This is the earthed outer shield of a submersible 15 kV junction; insulating rubber is later injected into it through its back and a cover closes it. Heights are from the flat back, which rests on a steel frame. Inside lies a live bar, 22 mm wide, from 15.5 to 25.5 mm up, with round ends. From it rise four 18 mm posts at 101.6 mm centres. At least 10 mm of insulation must surround them. Each elbow's cuff needs a 48.5 mm conductive collar that ends between 61.5 and 63.5 mm up. A steel plate with 49 mm holes lies 42 mm up; it must hold the shield down and earth it, without a wire, from -40 to +65 C. The frame leaves 358 mm lengthwise and 32 mm each side of the centre line. 2,000 are needed each year.

A shield that bonds to the insulation and can be squeezed by the plate calls for rubber: conductive, carbon-filled EPDM, injection moulded and cured.

The body is 52 mm wide and 357 mm long with 3 mm walls, which leaves 11.8 mm beside the bar. The collars have a 41 mm bore, 11.5 mm from the posts. Near the top the bore widens to 45 mm, so the shield thins toward its edge, 63 mm up.

The body is 41 mm high, 1 mm short of the plate. Four pads, 2.8 mm high, stand between the collars; the plate squeezes them by 1.8 mm. That clamps the back to the frame and earths the shield at both faces, with travel in hand for cold shrinkage and tolerances.

The back is open, so the core can leave and the conductor and insulation can enter. A rebate there, 48 mm wide and 3 mm deep, takes the cover. The sides have 0.5 degree of draft.

CAD program (build123d, mm):

```python
"""Jacket."""

from build123d import *

POINTS, PITCH = 4, 101.6
SPAN = (POINTS - 1) * PITCH
POINT_X = [i * PITCH - SPAN / 2 for i in range(POINTS)]
COLLAR_D, COLLAR_H, COLLAR_CHAMFER = 48.5, 22.5, 2
BODY_W, BODY_H, BODY_EDGE_R, DRAFT = 52, 41, 1, 0.5
BODY_GAP, SQUEEZE = 1, 1.8  # the plate clears the body and presses four pads, which clamp and earth the jacket
PAD_D, PAD_TOP_D, PAD_Y = 12, 10, 16
JACKET_WALL, NECK_D, NECK_R = 3, 41, 0.8
MOUTH_D, MOUTH_L, FLARE_L, SHIELD_DOWN = 45, 8, 4, 0.5  # the shield thins toward the shoulder
COVER_W = 48  # closes the shield's back once the insulation is cured
SHOULDER_Z = BODY_H + COLLAR_H
SHIELD_Z = SHOULDER_Z - SHIELD_DOWN
UP = (Align.CENTER, Align.CENTER, Align.MIN)
DOWN = (Align.CENTER, Align.CENTER, Align.MAX)


def at_points(z=0, stretch=1):
    return Locations(*[(stretch * x, 0, z) for x in POINT_X])


def jacket_room():
    """The room inside the jacket, from the cover up to the shield's edge."""
    roof = BODY_H - JACKET_WALL
    with BuildPart() as room:
        with BuildSketch(Plane.XY.offset(JACKET_WALL)):
            SlotCenterToCenter(SPAN, BODY_W - 2 * JACKET_WALL)
        extrude(amount=roof - JACKET_WALL, taper=DRAFT)
        with BuildSketch(Plane.XY.offset(roof)):
            with at_points():
                Circle(NECK_D / 2)
        extrude(amount=SHIELD_Z - roof)
        fillet(room.edges().filter_by_position(Axis.Z, roof - 0.1, roof + 0.1), NECK_R)
        with at_points(SHIELD_Z - MOUTH_L):
            Cone(NECK_D / 2, MOUTH_D / 2, FLARE_L, align=DOWN)
            Cylinder(MOUTH_D / 2, MOUTH_L, align=UP)
    return room.part


def jacket_form(stretch=1):
    """The outside of the jacket; a mould stretches the spacing of its points."""
    with BuildPart() as form:
        with BuildSketch():
            SlotCenterToCenter(stretch * SPAN, BODY_W)
        extrude(amount=BODY_H, taper=DRAFT)
        fillet(form.faces().filter_by(Plane.XY).edges(), BODY_EDGE_R)
        with at_points(BODY_H, stretch):
            Cylinder(COLLAR_D / 2, SHIELD_Z - BODY_H, align=UP)
        chamfer(form.edges().group_by(Axis.Z)[-1], COLLAR_CHAMFER - SHIELD_DOWN)
        with Locations((0, 0, BODY_H)), GridLocations(2 * stretch * PITCH, 2 * PAD_Y, 2, 2):
            Cone(PAD_D / 2, PAD_TOP_D / 2, BODY_GAP + SQUEEZE, align=UP)
    return form.part


with BuildPart() as jacket:
    add(jacket_form())
    add(jacket_room(), mode=Mode.SUBTRACT)
    with BuildSketch():  # rebate for the cover
        SlotCenterToCenter(SPAN, COVER_W)
    extrude(amount=JACKET_WALL, mode=Mode.SUBTRACT)

result = jacket.part
```
